Please design the metal part of a key; a plastic head will be moulded round its outer end. Datum: the core's axis, with y = 0 at the core's face and the key pointing to −y.

The keyway is 20 mm deep. Across the key it runs from 0.35 mm above the axis, on the pin side, to the wall of a 10 mm bore below. It is 2.15 mm wide, but only 1.65 mm from 2.35 mm below the axis upward, with the step on one side. The bore ends at y = −17, and just behind it a clip 1 mm thick rings the core and crosses the keyway 4 mm below the axis.

Five pointed pins, 2.45 mm across, bear on the edge at y = −3, −6, −9, −12 and −15. For this code they need support at −1, 0, −0.5, −1.5 and −1 mm from the axis. With no key in, their points hang at about −2.1 mm. The hand may twist with 1 N·m. Each lock has two keys, so plan for 200,000 a year, coded differently from lock to lock.

The outline is the same for every lock and only the notches change. So the blank is stamped from 2 mm nickel silver, which wears well in a pocket, and the code is milled afterwards.

The blade runs from −4.8 to 0.2 mm, 5 mm wide, which just clears the bore. From y = −14.5 its back slopes up toward the tip, to pass inside the clip. Along the notched edge a groove 0.5 mm deep thins it to 1.5 mm for the narrow part of the keyway. It also means that the key goes in only one way round.

Each notch has 30° flanks and a 0.6 mm root, so the pins climb out as the key is drawn. The tip starts at −2.6 mm, about 0.5 mm under the hanging pins, and lifts them on a 30° ramp.

At y = 0 the blade widens to a 14 mm shoulder that stops on the core's face and sets all five notches in place. The tang behind it is 16 mm long, with a 4 mm hole for the plastic to flow through.

CAD program (OpenSCAD, mm):

```openscad
// Key blade. z = 0 is the middle of the 2 mm blank; the core's axis lies at z = -0.25, midway through the thinned edge.

$fn = 96;
eps = 0.01;

chamber_first = 3;
chamber_pitch = 3;
// this lock's code, and the heights over the core's axis
code = [1, 3, 2, 0, 1];
cut_heights = [-1.5, -1, -0.5, 0];
blade_t = 2;
blade_back = -4.8;
blade_crest = 0.2;
blade_point = -2.6;
blade_l = 20;
heel_l = 14.5;
notch_r = 0.6;
flank = 30;
ward_x = -2.5;
ward_w = 3;
ward_to = 2;
ward_depth = 0.5;
tang_w = 14;
tang_l = 16;
anchor_d = 4;
anchor_y = 9;
chambers = [for (k = [0 : len(code) - 1]) -chamber_first - k * chamber_pitch];
notches = [for (cut = code) cut_heights[cut]];
ramp = tan(flank);
// x, y, radius; the shoulder is at y = 0
blade_corners = [
    [blade_back, 0, 0.2],
    [blade_back, -heel_l, 1],
    [blade_point, -blade_l, 0.5],
    [blade_crest, (blade_crest - blade_point) / ramp - blade_l, 1],
    [blade_crest, 0, 0.2],
    [tang_w / 2, 0, 1],
    [tang_w / 2, tang_l, 1],
    [-tang_w / 2, tang_l, 1],
    [-tang_w / 2, 0, 1]
];

function xy(c) = [c[0], c[1]];
function unit(v) = v / norm(v);

// Points of one corner p between its neighbours a and b; p[2] is the radius.
function corner_arc(a, p, b) =
    let (
        r = p[2],
        d = unit(xy(p) - xy(a)),
        e = unit(xy(b) - xy(p)),
        turn = atan2(cross(d, e), d * e),
        side = sign(turn),
        centre = xy(p) - d * r * tan(abs(turn) / 2) + side * r * [-d[1], d[0]],
        start = atan2(d[1], d[0]) - side * 90,
        n = max(1, ceil($fn * abs(turn) / 360))
    )
    r == 0 ? [xy(p)]
           : [for (i = [0 : n]) centre + r * [cos(start + turn * i / n), sin(start + turn * i / n)]];

module rounded_polygon(corners) {
    n = len(corners);
    polygon([
        for (i = [0 : n - 1])
            each corner_arc(corners[(i + n - 1) % n], corners[i], corners[(i + 1) % n])
    ]);
}

// One cut of the code: two flanks and a round root.
module notch(height, y) {
    apex = height + notch_r * (1 - 1 / cos(flank));
    rise = blade_crest + 0.1 - apex;
    rounded_polygon([
        [apex, y, notch_r],
        [apex + rise, y - rise / ramp, 0],
        [apex + rise, y + rise / ramp, 0]
    ]);
}

module blade() {
    linear_extrude(height = blade_t, center = true)
        difference() {
            rounded_polygon(blade_corners);
            translate([0, anchor_y])
                circle(d = anchor_d);
            for (k = [0 : len(code) - 1])
                notch(notches[k], chambers[k]);
        }
}

module ward() {
    translate([ward_x + ward_w / 2, 0, blade_t / 2 - ward_depth])
        linear_extrude(height = ward_depth + eps)
            hull()
                for (y = [-blade_l, ward_to])
                    translate([0, y])
                        circle(d = ward_w);
}

difference() {
    blade();
    ward();
}
```
